Design a cover for the outer end of a robot's wheel hub, where bare casting would show and catch dirt. It carries no load but has to survive kerb scrapes, sun, salt and a pressure washer.

The wheel gives these sizes, with z outward from the tyre's middle:
- The hub ends in a flat-faced round dome, 87 mm in radius at z = 16, 86.6 near the top, with its face at z = 27. The edge of the face is rounded at 3 mm.
- At z = 16 the dome meets a shoulder that runs out to a radius of 97.
- The tyre valve's tip leans in to a radius of 93 and must stay reachable.
- The tyre's side stands at z = 29.5. The cap should not stand out past it.
- No screw holes are available in the dome, since the motor lies behind it.

Quantity: 8,000 a year.

With no screws allowed, the cap is a shallow cup that slips over the dome and is glued to it. ASA keeps its colour in sunlight without paint, and 8,000 a year carries a simple two-plate mould.

The wall is 2.5 mm, except under a shallow ring in its face, so it cools evenly. The top face then lies at z = 29.5, level with the tyre's side, and the tyre takes a scrape along with it. The outside radius is 90 mm, which leaves the valve's tip 3 mm.

The skirt reaches down to z = 17, 1 mm short of the shoulder, so that the cap seats on the dome's face and not on its edge. Inside, the skirt is about 0.5 mm larger in radius than the dome. That gives room for glue and for the casting's spread.

Skirt and bore are drafted to leave the mould, and the outer edge is rounded at 5 mm. A ring 0.5 mm deep is sunk into the face between radii of about 13 and 26 mm.

CAD program (CadQuery, mm):

```python
"""Hub cap."""

import cadquery as cq

DRUM_Z1 = 16
DOME_Z = 27
CAP_R, CAP_T = 90, 2.5

top = DOME_Z + CAP_T
cap = (
    cq.Workplane("XZ")
    .polyline([
        (0, top), (13, top), (13.5, top - 0.5), (26, top - 0.5), (26.5, top),
        (CAP_R - 0.4, top), (CAP_R, DRUM_Z1 + 1),
        (CAP_R - CAP_T, DRUM_Z1 + 1), (CAP_R - CAP_T - 0.3, DOME_Z), (0, DOME_Z),
    ])
    .close()
    .revolve(360, (0, 0), (0, 1))
    # inner, then outer corner of the rim
    .edges(cq.selectors.RadiusNthSelector(-4)).fillet(2.5)
    .edges(cq.selectors.RadiusNthSelector(-2)).fillet(5)
)

result = cap
```
